One of these stands in each corner of a rectangular drive housing and ties its plates together. Heights are from the floor's top face.

- Floor at 0, lid at 99: one M3 screw each, on the post's axis, up to 6 mm deep.
- End wall: M4 screws at heights 23 and 75, up to 10 mm deep.
- Side wall, square to it: M4 screws at heights 15 and 67, up to 8 mm deep.
- All wall screws point at the post's axis.
- At the two front corners, a 4 mm dowel at height 49 enters 9 mm through the end-wall face. It carries up to 550 N, applied 4.5 mm outside that face.
- The coated plates have bare strips 15 mm wide, centred on the post. It must earth them, and no coat may hold it off.
- One part for all corners; 600 a year.

The bare strips decide the section: a 13 mm square lies inside 15 mm with 1 mm to spare each side. Bare 6061-T6 bar conducts, takes threads and needs only sawing to 99 mm, drilling, reaming and tapping in a jig.

The M4 holes go right through. That makes the post fit left and right corners alike. The end-wall and side-wall threads cross at different heights, 8 mm apart, since screws 10 and 8 mm deep would meet in a 13 mm bar. Each end has an M3 thread 8 mm deep.

The dowel hole is reamed to 3.98 mm for a press fit. With the load outside the face, the peak pressure is 550 / (4 x 9) x (1 + 6 x 9 / 9) = 107 MPa, well below the alloy's yield of about 275 MPa. Rear posts have the same hole, unused, so that one part serves all four corners.

The part in FreeCAD (millimetres):

```python
"""Drive post."""

import FreeCAD as App
import Part
from FreeCAD import Vector

PITCH = {3: 0.5, 4: 0.7, 5: 0.8, 6: 1, 8: 1.25, 10: 1.5}
DOWEL_FIT = 0.02
LEAD_IN = 0.4
DRIVE_W = 152
DRIVE_H = 108
PANEL_T = 3
FLOOR_T = 6
POST = 13
INNER_Y = DRIVE_W / 2 - PANEL_T
LID_Z = DRIVE_H - PANEL_T
POST_Y = INNER_Y - POST / 2
SIDE_SCREW_Z, END_SCREW_Z = (21, 73), (29, 81)
POST_PIN = (4, 16)
POST_PINS = [(s * POST_Y, 55) for s in (-1, 1)]


def spots(side, at, points=((0, 0),)):
    """Places on the face that looks toward side ("+X", "-Z" ...), each a point and the direction out of the face. points: the other two coordinates, in order."""
    axis = "XYZ".index(side[1])
    out = [int(side[0] + "1") * (k == axis) for k in range(3)]
    return [(Vector(*p[:axis], at, *p[axis:]), Vector(*out)) for p in points]


def drill(shape, places, d, depth):
    for point, out in places:
        shape = shape.cut(Part.makeCylinder(d / 2, depth, point, -out))
    return shape


def mouth(shape, places, d, lead):
    """A 90 degree lead-in or countersink, lead wider a side than the hole."""
    for point, out in places:
        shape = shape.cut(Part.makeCone(d / 2 + lead, d / 2, lead, point, -out))
    return shape


def seat(shape, places, d, depth):
    shape = drill(shape, places, d, depth)
    return mouth(shape, places, d, LEAD_IN)


def tap(shape, places, size, depth):
    """A blind thread, with the tap drill two pitches deeper."""
    shape = drill(shape, places, size, depth)
    return drill(shape, places, size - PITCH[size], depth + 2 * PITCH[size])


def tap_through(shape, places, size, depth):
    return drill(shape, places, size, depth)


p = Part.makeBox(POST, POST, LID_Z - FLOOR_T, Vector(-POST / 2, -POST / 2, 0))
p = tap_through(p, spots("+X", POST / 2, [(0, z - FLOOR_T) for z in END_SCREW_Z]), 4, POST)
p = tap_through(p, spots("+Y", POST / 2, [(0, z - FLOOR_T) for z in SIDE_SCREW_Z]), 4, POST)
p = tap(p, spots("-Z", 0) + spots("+Z", LID_Z - FLOOR_T), 3, 8)
p = seat(p, spots("+X", POST / 2, [(0, POST_PINS[0][1] - FLOOR_T)]), POST_PIN[0] - DOWEL_FIT, POST)

result = p.removeSplitter()
Part.show(result)
```
